- One pin carries a swinging hopper, and two more carry the rubber rings that stop its swing. All three seats are alike.
- Mounting: a 12 mm aluminium plate with a 13.5 mm hole at each seat, open to tools from behind. Datum: the plate's front face.
- On the pin sits either a plain bearing, bore 20 mm, 21.5 mm long with a 30 mm flange, or a rubber ring, 20 × 50 × 21.5 mm.
- The bearing must turn freely, and nothing may slide off the front.
- Load: up to 1.4 kN sideways on a ring, and at that moment about 1.9 kN on the hopper's pin, as the ring stops the hopper from the other side of its pivot.
- Wet, with garnet dust.
- 300 a year.

Since the seats are alike, one turned pin serves all three. Its shank is 19.95 mm for a running fit and 21.8 mm long, so bearing or ring keeps 0.3 mm of end play when the pin is tight. A 30 mm head, 6.2 mm thick, holds them on.

An M12 thread goes right through. A screw from behind the plate then pulls the shank's end face against it, and 23 mm of a 35 mm screw engages. There is no nut at the front to catch grit.

With a plain round head, nothing would hold the pin while the screw is tightened, and it could turn along before it clamps. So the head has two flats, 27 mm across, for a spanner. Across them it still laps 3.5 mm over the 20 mm bores.

The hopper's pin has the most to carry: its 1.9 kN acts 11.5 mm from the plate, only 22 N m, which the clamped face resists. Stainless 304 keeps the bearing's track from rusting.

CAD program (build123d, mm):

```python
"""Pivot pin."""

import math
from dataclasses import dataclass, replace
from functools import cache
from build123d import *

def on_y(y, way=-1, x=0, z=0):
    return Plane((x, y, z), (1, 0, 0), (0, way, 0))


def on_z(z, way=1, x=0, y=0):
    return Plane((x, y, z), (1, 0, 0), (0, 0, way))


def polar(radius, angle, about=(0, 0)):
    return about[0] + radius * math.cos(math.radians(angle)), about[1] + radius * math.sin(math.radians(angle))


def ring(pcd, count, first=0):
    return tuple(polar(pcd / 2, first + 360 * k / count) for k in range(count))


PITCH = {3: 0.5, 4: 0.7, 5: 0.8, 6: 1, 8: 1.25, 10: 1.5, 12: 1.75, 16: 2, 20: 2.5, 24: 3}  # ISO 261
CLEARANCE = {3: 3.4, 4: 4.5, 5: 5.5, 6: 6.6, 8: 9, 10: 11, 12: 13.5, 16: 17.5, 20: 22, 24: 26}  # ISO 273
CAP_HEAD = {3: (5.5, 2.5), 4: (7, 3), 5: (8.5, 4), 6: (10, 5), 8: (13, 6), 10: (16, 8), 12: (18, 10), 16: (24, 14), 20: (30, 17), 24: (36, 19)}  # ISO 4762: head, key
PLAY = 0.05  # off the diameter of a pilot or a shaft that slides in
RING_LEAD = 20  # degrees of the lead-in to a bore that an O-ring enters, ISO 3601-2
DRILLED_BORE = 14  # wider bores are turned
CONE_DEPTH = 0.5 / math.tan(math.radians(30))  # of a 60 degree cone, for each mm of diameter


@dataclass(frozen=True, eq=False)
class Drilling:
    """Like holes that go into a plane. thread: depth tapped at diameter d; sunk: a counterbore's diameter and depth; cone: the mouth of a 60 degree seat."""
    plane: Plane
    points: tuple
    d: float
    depth: float
    thread: float = 0
    fine: float = 0
    reamed: bool = False
    flat: bool = False
    sunk: tuple = ()
    cone: float = 0

    @property
    def pitch(self):
        return self.fine or PITCH[self.d]

    @property
    def core(self):
        return round(self.d - self.pitch, 2) if self.thread else self.d

    def threads(self):
        at = self.plane.from_local_coords
        return [{"male": False, "d": self.d, "pitch": self.pitch, "from": list(at((*p, 0))), "to": list(at((*p, -self.thread)))} for p in self.points if self.thread]


@dataclass(frozen=True, eq=False)
class Bolts:
    """Cap screws whose thread starts at a plane and whose heads bear one grip above it."""
    name: str
    plane: Plane
    points: tuple
    d: int
    length: int
    grip: float

    def tapped(self, plane=None, through=0):
        thread = through + 2 * PITCH[self.d] if through else self.length - self.grip + 2 * PITCH[self.d]
        return Drilling(plane or self.plane, self.points, self.d, thread + 2 * PITCH[self.d], thread)

    def clear(self, plane=None, depth=0, sunk=0):
        plane = plane or self.plane.offset(self.grip + sunk)
        return Drilling(plane, self.points, CLEARANCE[self.d], (depth or self.grip + sunk) + 0.5, sunk=(CAP_HEAD[self.d][0] + 2, sunk) if sunk else ())

    def screws(self, frame=Location()):
        return [frame * self.plane.location * Pos(*p, self.grip) * make_cap_screw(self.d, self.length) for p in self.points]

    def under_heads(self, frame, washer=None):
        return [frame * self.plane.location * Pos(*p, self.grip - (washer or WIDE_WASHER[self.d])[2]) for p in self.points]


@dataclass(frozen=True, eq=False)
class Turning:
    """A turned piece as (diameter, z) along its outside and its bore. grooves, and recesses in the bore: (root, from, to); threads: (d, pitch, from, to); leads: (bore, z of its mouth, length) of the lead-ins for O-rings."""
    outside: tuple
    inside: tuple = ()
    edge: float = 0.5
    grooves: tuple = ()
    threads: tuple = ()
    leads: tuple = ()
    recesses: tuple = ()

    def lead_ins(self):
        """Each as (diameter, z) at its mouth and where it meets the bore."""
        return [((d + 2 * abs(length) * math.tan(math.radians(RING_LEAD)), z), (d, z + length)) for d, z, length in self.leads]

    def profile(self, side):
        """The outside (1) or the bore (-1) with every square edge broken; drilled bores stay sharp."""
        points = self.outside if side > 0 else self.inside
        run = [(points[0][0] - 4 * side, points[0][1]), *points, (points[-1][0] - 4 * side, points[-1][1])] if points else []
        out, e = [], self.edge
        for (d0, z0), (d, z), (d1, z1) in zip(run, run[1:], run[2:]):
            if side < 0 and d <= DRILLED_BORE:
                out.append((d, z))
            elif z0 == z and d1 == d and side * (d - d0) > 2 * e:
                out += [(d - 2 * e * side, z), (d, z + e)]
            elif z1 == z and d0 == d and side * (d - d1) > 2 * e:
                out += [(d, z - e), (d - 2 * e * side, z)]
            else:
                out.append((d, z))
        return out


def steps(start, *runs):
    """(diameter, z) points of plain steps, each given as (diameter, where it ends)."""
    ends = [start, *(z for _, z in runs)]
    return tuple(p for (d, z), before in zip(runs, ends) for p in ((d, before), (d, z)))


POSE = {1: 54, 2: 53, 3: 5, 4: 50, 5: 39, 6: 27}
CENTRE = ((0, 0),)
WIDE_WASHER = {5: (15, 5.3, 1.2), 6: (18, 6.4, 1.6), 8: (24, 8.4, 2)}  # DIN 9021: outside, bore, thickness; none on this pin
BOOM_Y = -68
BOOM_T = 12
PIVOT = (222, 664)
HANGER = (44, 20, 244)  # its tail swings between two rubber rings
PIVOT_BUSH = (20, 23, 30, 1.5)  # bore, outside, and its flange
PIVOT_PIN = Turning(steps(0, (PIVOT_BUSH[0] - PLAY, HANGER[1] + PIVOT_BUSH[3] + 0.3), (PIVOT_BUSH[2], 28)))
PIVOT_PIN_FLATS = 27  # across the head, for the spanner that holds the pin while its screw is tightened
FEEDER_TILT = 9
FEEDER_TURN = -POSE[2] - POSE[3] - FEEDER_TILT
FEEDER_SWING, SWING_R = 43, 150
SWING_RING, RING_NIP = (50, PIVOT_BUSH[0], 21.5), 0.2  # outside, bore, length; gives 7 mm at 1.4 kN, when the full hopper swings against it
RING_ASIDE = math.degrees(math.asin(((HANGER[0] + SWING_RING[0]) / 2 - RING_NIP) / SWING_R))
PIVOT_SCREW = Bolts("Pivot screw", on_y(BOOM_Y + BOOM_T, -1, *PIVOT), (*CENTRE, *(polar(SWING_R, 90 - FEEDER_TURN + a) for a in (-RING_ASIDE, FEEDER_SWING + RING_ASIDE))), 12, 35, BOOM_T)


def outline(points, radius=0):
    """A face through points (x, y) or (x, y, corner radius)."""
    if sum(a[0] * b[1] - b[0] * a[1] for a, b in zip(points, (*points[1:], points[0]))) < 0:
        points = points[::-1]
    with BuildSketch() as sketch:
        Polygon(*(p[:2] for p in points), align=None)
        for p in points:
            if r := p[2] if len(p) > 2 else radius:
                fillet(sketch.vertices().sort_by_distance((*p[:2], 0))[0], r)
    return sketch.face()


def prism(face, plane, amount, taper=0, mode=Mode.ADD):
    return extrude(plane * face, abs(amount), plane.z_dir * math.copysign(1, amount), taper=taper, mode=mode)


def spin(points, plane=Plane.XY, mode=Mode.ADD):
    """Revolves a section of (radius, height) about the plane's normal."""
    return revolve(plane.location * (Plane.XZ * outline(points)), Axis(plane.origin, plane.z_dir), mode=mode)


def barrel(d, start, end, plane=Plane.XY, bore=0, mode=Mode.ADD):
    return spin(((bore / 2, start), (d / 2, start), (d / 2, end), (bore / 2, end)), plane, mode)


def turn(shape):
    outside = shape.profile(1)
    inside = shape.profile(-1) or [(0, outside[0][1]), (0, outside[-1][1])]
    spin([(d / 2, z) for d, z in outside + inside[::-1]])
    for root, start, end in shape.grooves:
        barrel(root + 12, start, end, bore=root, mode=Mode.SUBTRACT)
    for root, start, end in shape.recesses:
        barrel(root, start, end, mode=Mode.SUBTRACT)
    for (mouth, start), (d, end) in shape.lead_ins():
        spin(((0, start), (mouth / 2, start), (d / 2, end), (0, end)), mode=Mode.SUBTRACT)


def drill(*drillings):
    """Tapped holes stand at their major diameter; blind ones end in the drill's point of 118 degrees."""
    for hole in drillings:
        stages = [*([hole.sunk] if hole.sunk else []), *([(hole.d, hole.thread)] if hole.thread else []), (hole.core, hole.depth)]
        tip = hole.depth + (0 if hole.flat else 0.3 * hole.core)
        wall = ((hole.cone, 0), *steps(CONE_DEPTH * (hole.cone - hole.d), *stages)) if hole.cone else steps(0, *stages)
        tool = spin([(0, 0), *((d / 2, -z) for d, z in wall), (0, -tip)], mode=Mode.PRIVATE)
        add([hole.plane.location * Pos(*p) * tool for p in hole.points], mode=Mode.SUBTRACT, clean=False)


def through(bolts):
    return CLEARANCE[bolts.d], bolts.points


PIVOT_PIN_HOLES = [replace(PIVOT_SCREW.tapped(on_z(PIVOT_PIN.outside[-1][1]), PIVOT_PIN.outside[-1][1]), points=CENTRE)]


def hexagon(across_flats):
    return outline(ring(across_flats / math.cos(math.radians(30)), 6))


@cache
def make_cap_screw(d, length):
    head, key = CAP_HEAD[d]
    with BuildPart() as part:
        spin(((0, -length), (d / 2 - 0.6, -length), (d / 2, 0.6 - length), (d / 2, 0), (head / 2, 0), (head / 2, 0.9 * d), (0.44 * head, d), (0, d)))
        prism(hexagon(key), on_z(d), -0.55 * d, mode=Mode.SUBTRACT)
    return part.part


def at(frame, plane, z=0, turned_by=0):
    return frame * plane.location * Pos(0, 0, z) * Rot(0, 0, turned_by)


shape = PIVOT_PIN
drillings = PIVOT_PIN_HOLES

with BuildPart() as part:
    turn(shape)
    x, y = PIVOT_BUSH[2], PIVOT_PIN_FLATS / 2
    prism(outline(((-x, -y), (x, -y), (x, y), (-x, y))), on_z(-1), 40, mode=Mode.INTERSECT)  # the shank is thinner, so this flattens only the head
    drill(*drillings)

result = part.part
```
